Two copper bars of opposite polarity, 48 V apart, cross in a power shelf. We need a piece that keeps their insulating coats from rubbing through where they overlap.

The lower bar is 20 mm wide. The upper one crosses it at right angles in two places, with parts 30 and 34 mm wide. Bare metal faces are 1.3 mm apart, and the two coats together take up to 0.3 of that. The same piece should serve both places, and has to stay put while the upper bar is lowered on and bolted.

It carries little more than the upper bar's weight, about 0.3 kg. The copper runs some 20 K above warm exhaust air, and the material must be flame rated. Each connector passes a 1000 V test. Quantity: 40,000 a year, two per connector.

Polycarbonate sheet of V0 grade insulates and takes the small load. It comes self-adhesive, so the piece stays on the lower bar while the upper one is fitted. A steel-rule die cuts it from the sheet.

Thickness follows from the gap: 1.3 less 0.3 for the coats leaves 1 mm.

The outline is 24 x 14 mm. Centred on the 20 mm bar, the 14 mm side stays 3 mm inside each edge. The 24 mm side stays 3 mm inside the narrower crossing part and 5 mm inside the wider one. The spacer thus bears on flat faces, away from the bars' edges, and tolerates careless placing. Corners of 3 mm radius suit the die and are less likely to peel than sharp ones.

The part in CadQuery (millimetres):

```python
"""Spacer."""

import cadquery as cq

CORNER_R = 3
SPACER_L, SPACER_W, SPACER_T = 24, 14, 1  # keep the coats apart where the plus bar lies over the return bar

spacer = (
    cq.Workplane("XY")
    .box(SPACER_L, SPACER_W, SPACER_T, centered=(True, True, False))
    .edges("|Z")
    .fillet(CORNER_R)
)

result = spacer
```
